A rocking frame carries the pawl of a numbering stamp round a stack of wheels 39 mm long and 28.6 mm across, with a 0.2 mm shim at each end. From the axle (x right, y up) it turns on a 6.96 mm quill; at its positive end a hub with a 9.95 mm spigot, flat on the −x side 4.4 mm from the axis, drives it and is soldered in, while at the negative end a 2 mm pin at 9, −9 takes a spring of up to 140 N·mm. The pawl's 2.46 mm pin crosses at 13, −13.5; at home the frame rests on a fixed edge at y −16.5, x −13.5 to −15.5, and it swings back 45 degrees with a knock at every stroke. The holder's cheeks are 52.8 mm apart inside, and hub and spring need 4.8 mm at each end. 500 a year.

Hub and spring act at opposite ends, so the torque has to cross the frame. I bend it from one piece of 1.5 mm S355: two cheeks joined by a bar 4 mm wide at y −21, well outside the wheels. The cheeks are 39.6 mm apart inside, which leaves the shimmed stack 0.2 mm of end play.

The blank is laser cut, bent at 2.25 mm inside radius and reamed in line. The positive cheek has a 10 mm hole with a flat, so the hub goes in at one angle only; the other has a plain 7 mm bore. The spring pin's hole is 1.98 mm, for a press fit.

The knock runs from cheek to bar through a neck 4 mm wide, so the inside corner there is rounded to 1.5 mm. Speed is the limit: a hard blow could still bend it, which has to be tested. An arm on the far side of each cheek ends in a flat at y −16.5, which meets the stop.

The part in FreeCAD (millimetres):

```python
"""Swing."""

import math

import FreeCAD as App
import Part
from FreeCAD import Vector

CLEAR = 0.3  # between the wheels and each cheek, with the shim in it
KEY = 0.6  # depth of the flat on a soldered spigot, which sets it one way round and carries its torque
ROUND = 1.5  # corners of plates and cheeks
NUMBER = (9, 0, 9, 1, 0, 0)  # as set, units first
WHEEL_W = 3.2
NAVE_L = 1.9
STAR_T = 1.4
PITCH = WHEEL_W + STAR_T + NAVE_L
STACK = PITCH * len(NUMBER) / 2
BACK_TOP = -16.5
QUILL_D = 7
SWING_T = 1.5
SWING_Y = -21
SWING_X = 11.5
SWING_W = 4
SWING_OUT = STACK + CLEAR + SWING_T
SWING_BEND, SWING_NECK = 1.5 * SWING_T, -15.5  # the bar runs into each cheek by a rounded neck, which takes the knock of every stroke
SWING_FLAT = SWING_Y + SWING_T + SWING_BEND
SWING_CHEEK = [(SWING_X + SWING_W, SWING_FLAT), (16.5, -12), (6.5, 3), (2.5, 6.5), (-2.5, 6.5), (-6.5, 3), (-16.5, -13), (-16.5, BACK_TOP),
               (-12.5, BACK_TOP), (-4, -6.5), (3, -7), (7.5, SWING_NECK), (SWING_X, SWING_NECK), (SWING_X, SWING_FLAT)]
SPIGOT_D = 10
SWING_ANCHOR = (9, -9)
ANCHOR_HOLE = 1.98  # reamed, so that the spring's pin is a press fit
ROD_D = 2.5
PAWL_PIN = (13, -13.5)


def keyed(d):
    """The section of a spigot or its hole, with a flat toward -x."""
    flat = KEY - d / 2
    half = math.sqrt((d / 2) ** 2 - flat**2)
    start, end = Vector(flat, -half, 0), Vector(flat, half, 0)
    arc = Part.Arc(start, Vector(d / 2, 0, 0), end).toShape()
    return Part.Face(Part.Wire([arc, Part.makeLine(end, start)]))


def cheek(corners):
    """A cheek, its outline drawn from one end of its bend round to the other."""
    points = [Vector(x, y, SWING_OUT - SWING_T) for x, y in corners + corners[:1]]
    blank = Part.Face(Part.makePolygon(points)).extrude(Vector(0, 0, SWING_T))
    upright = [e for e in blank.Edges if abs(e.tangentAt(e.FirstParameter).z) > 0.9]
    return blank.makeFillet(ROUND, [e for e in upright if e.CenterOfMass.y > SWING_FLAT + 0.1])


def bend(r):
    """A quarter circle of the bend's section, from the bar up to the cheek."""
    centre = Vector(SWING_X, SWING_FLAT, SWING_OUT - outer)
    half = r * math.sqrt(0.5)
    return Part.Arc(centre + Vector(0, -r, 0), centre + Vector(0, -half, half), centre + Vector(0, 0, r)).toShape()


outer = SWING_BEND + SWING_T
straight = Part.makePolygon([
    Vector(SWING_X, SWING_Y + SWING_T, SWING_OUT - outer),
    Vector(SWING_X, SWING_Y + SWING_T, 0),
    Vector(SWING_X, SWING_Y, 0),
    Vector(SWING_X, SWING_Y, SWING_OUT - outer),
])
end = Part.makeLine(Vector(SWING_X, SWING_FLAT, SWING_OUT), Vector(SWING_X, SWING_FLAT, SWING_OUT - SWING_T))
section = Part.Wire(straight.Edges + [bend(outer), end, bend(SWING_BEND)])
bar = Part.Face(section).extrude(Vector(SWING_W, 0, 0))
plate = cheek(SWING_CHEEK)

side = bar.fuse(plate)
swing = side.fuse(side.mirror(Vector(0, 0, 0), Vector(0, 0, 1)))
swing = swing.cut(Part.makeCylinder(QUILL_D / 2, 2 * SWING_OUT, Vector(0, 0, -SWING_OUT)))
swing = swing.cut(keyed(SPIGOT_D).extrude(Vector(0, 0, SWING_OUT)))  # its flat sets the hub at its one angle
swing = swing.cut(Part.makeCylinder(ROD_D / 2, 2 * SWING_OUT, Vector(*PAWL_PIN, -SWING_OUT)))
swing = swing.cut(Part.makeCylinder(ANCHOR_HOLE / 2, SWING_OUT, Vector(*SWING_ANCHOR, -SWING_OUT)))

result = swing.removeSplitter()
Part.show(result)
```
